- Keeps plastic dust out of a ball-guided block as it runs along its rail; one at each end.
- Datum: rail centre line, ball plane, and the outer face of the plastic end cap.
- Rail: 12 mm wide, top at +2.4 mm, 0.3 mm edge chamfers. Raceways of about 1.2 mm radius at ±6.15 mm. Behind them an unground slot, 0.7 mm wide, reaches in to 4 mm from centre.
- Cap face: 23.6 mm wide, −2.5 to +6.8 mm.
- A 0.3 mm steel plate lies against the cap, with a 13.8 mm wide opening up to +3.3 mm and six keying holes.
- Two M1.6 countersunk screws at ±6.2 mm, +4.7 mm; heads 3 mm across, tops 1 mm above the cap.
- Oil goes in by syringe at the centre, +4.7 mm.
- Drag of both seals: 2 N at most. Speed 1.5 m/s, −10 to 80 °C.
- 200,000 a year.

The lip has to wipe without gripping, so it must be soft and thin. I use TPU at 70 Shore A, moulded straight onto the steel plate, which also keeps it from shrinking out of shape.

The lip is about 0.35 mm thick and leans outward at 45°. It follows the rail's top and flanks with 0.1 mm of squeeze. A relief behind it lets it bend instead of being crushed. In each raceway a tongue with the same leaning lip does the wiping. The slot behind is not ground, so a tab fills it with 0.1 mm of gap and does not rub.

Ridge and relief slope the same way, so the two mould halves form front and back and the lip draws freely.

The pads are 1.1 mm thick, so they stand 0.1 mm proud of the screw heads. A thinner web surrounds the lip. The 0.8 mm oil hole takes a fine needle.

CAD program (CadQuery, mm):

```python
"""End seal."""

from math import radians, tan
import cadquery as cq

RAIL_W = 12
RAIL_H = 8
RAIL_CHAMFER = 0.3
RAIL_TOP = 2.4  # above the balls
RAIL_FOOT = RAIL_TOP - RAIL_H
SLOT_Y, SLOT_W = 4, 0.7  # floor and width of the unground slot behind each raceway
BALL_D = 2.381  # 3/32 inch
ROW_Y = 6.15  # centre of the loaded row
CARRIAGE_L = 30
HEIGHT, BED_GAP = 13, 3
BODY_L = 19.4
BODY_TOP, BODY_BOTTOM = RAIL_FOOT + HEIGHT, RAIL_FOOT + BED_GAP
ROOT_R = 0.5
END_THREAD = {"d": 1.6, "pitch": 0.35, "depth": 3.4, "drilled": 4.7}
SCREW_Y, SCREW_Z = 6.2, 4.7
CAP_T, CAP_W = 4.2, 23.6
CAP_TOP, CAP_BOTTOM = BODY_TOP - 0.6, BODY_BOTTOM + 0.1
SCREW_HOLE_D = 1.8
SEAL_T = (CARRIAGE_L - BODY_L) / 2 - CAP_T
WEB_T, SEAL_R, PAD_R = 0.7, 0.7, 0.25
PAD_GAP, NOTCH_W, NOTCH_T = 1, 3.6, 0.95  # the pads stand clear of the rail and of the screw heads
LIP_ROOT, LIP_ANGLE, LIP_RELIEF, LIP_T = 0.45, 45, 0.65, 0.3
LIP_SQUEEZE = 0.1  # on the rail
TAB_GAP = 0.1  # round the tab in the rail's unground slot
NEEDLE_D = 0.8  # oil inlet
PLATE_T, PLATE_INSET, PLATE_GAP = 0.3, 0.5, 0.9  # steel plate in its back, on which the screws seat
ANCHORS = [(8.2, -0.8), (8.2, 1.8), (3, 4.7)]  # y, z of the holes through which the rubber keys into the plate
ANCHOR_D, ANCHOR_HEAD_D = 0.8, 1.15
HEAD_H = 0.96
HEAD_X = 1  # top of the head, above the cap
SEAT_R = END_THREAD["d"] / 2 + HEAD_H  # its cone, carried on up to that height


def pair(y, z=0):
    """A place in a cross-section and its mirror image."""
    return [(y, z), (-y, z)]


def make_seal_plate():
    rail_gap = (
        cq.Workplane("YZ")
        .rect(RAIL_W + 2 * PLATE_GAP, 2 * (RAIL_TOP + PLATE_GAP))
        .extrude(PLATE_T)
    )
    return (
        cq.Workplane("YZ")
        .center(0, (CAP_TOP + CAP_BOTTOM) / 2)
        .rect(CAP_W - 2 * PLATE_INSET, CAP_TOP - CAP_BOTTOM - 2 * PLATE_INSET)
        .extrude(PLATE_T)
        .cut(rail_gap)
        .edges("|X")
        .fillet(ROOT_R)
        .copyWorkplane(cq.Workplane("YZ", origin=(HEAD_X, 0, 0)))
        .pushPoints(pair(SCREW_Y, SCREW_Z))
        .cskHole(SCREW_HOLE_D, 2 * SEAT_R, 90)
        .pushPoints([(0, SCREW_Z)])
        .hole(SCREW_HOLE_D)
        .copyWorkplane(cq.Workplane(cq.Plane((0, 0, 0), (0, -1, 0), (-1, 0, 0))))
        .pushPoints([place for y, z in ANCHORS for place in pair(y, z)])
        .cskHole(ANCHOR_D, ANCHOR_HEAD_D, 90)
    )


def lip_slope(start, end, gap):
    """The rail's head with its raceways, a gap larger all round at x = start, closing in at the lip's angle."""
    slope = (
        cq.Workplane("YZ", origin=(start, 0, RAIL_TOP + gap - RAIL_H / 2))
        .rect(RAIL_W + 2 * gap, RAIL_H)
        .extrude(end - start, taper=LIP_ANGLE)
    )
    r = BALL_D / 2 - gap
    for y, z in pair(ROW_Y):
        raceway = cq.Solid.makeCone(
            r,
            r + (end - start) * tan(radians(LIP_ANGLE)),
            end - start,
            cq.Vector(start, y, z),
            cq.Vector(1, 0, 0),
        )
        slope = slope.cut(cq.Workplane(obj=raceway))
    return slope


def lip_relief():
    return lip_slope(0, SEAL_T - LIP_T, LIP_RELIEF)


slab = (
    cq.Workplane("YZ")
    .center(0, (CAP_TOP + CAP_BOTTOM) / 2)
    .rect(CAP_W, CAP_TOP - CAP_BOTTOM)
    .extrude(SEAL_T)
    .edges("|X")
    .fillet(SEAL_R)
)
seal = slab.faces(">X").edges().fillet(PAD_R)

# A thin web round the rail and a notch at each screw head leave three pads
web = (
    cq.Workplane("YZ", origin=(WEB_T, 0, 0))
    .rect(RAIL_W + 2 * PAD_GAP, 2 * (RAIL_TOP + PAD_GAP))
    .extrude(SEAL_T)
)
notches = (
    cq.Workplane("YZ", origin=(NOTCH_T, 0, 0))
    .pushPoints(pair(SCREW_Y, CAP_TOP))
    .slot2D(2 * (CAP_TOP - SCREW_Z) + NOTCH_W, NOTCH_W, 90)
    .extrude(SEAL_T)
)
seal = seal.cut(web).cut(notches)

# The lip leans outward all round, in the raceways too: a ridge in front, a relief behind
seal = seal.union(lip_slope(WEB_T, SEAL_T, LIP_ROOT)).intersect(slab).cut(lip_relief())

# Wiping edge, with a tongue in each raceway and a tab in the slot behind it
tongues = (
    cq.Workplane("YZ")
    .pushPoints(pair(ROW_Y))
    .circle(BALL_D / 2 + LIP_SQUEEZE)
    .extrude(SEAL_T)
)
tabs = (
    cq.Workplane("YZ")
    .pushPoints(pair(ROW_Y))
    .slot2D(2 * (ROW_Y - SLOT_Y - TAB_GAP), SLOT_W - 2 * TAB_GAP)
    .extrude(SEAL_T)
)
opening = (
    cq.Workplane("YZ")
    .center(0, RAIL_TOP - LIP_SQUEEZE - RAIL_H / 2)
    .rect(RAIL_W - 2 * LIP_SQUEEZE, RAIL_H)
    .extrude(SEAL_T)
    .edges("|X")
    .chamfer(RAIL_CHAMFER - LIP_SQUEEZE / 2)
    .cut(tongues)
    .cut(tabs)
)
seal = (
    seal.cut(opening)
    .copyWorkplane(cq.Workplane("YZ", origin=(HEAD_X, 0, 0)))
    .pushPoints(pair(SCREW_Y, SCREW_Z))
    .cskHole(SCREW_HOLE_D, 2 * SEAT_R, 90)
    .copyWorkplane(cq.Workplane("YZ", origin=(SEAL_T, 0, 0)))
    .pushPoints([(0, SCREW_Z)])
    .hole(NEEDLE_D)
    .cut(make_seal_plate())
)

result = seal
```
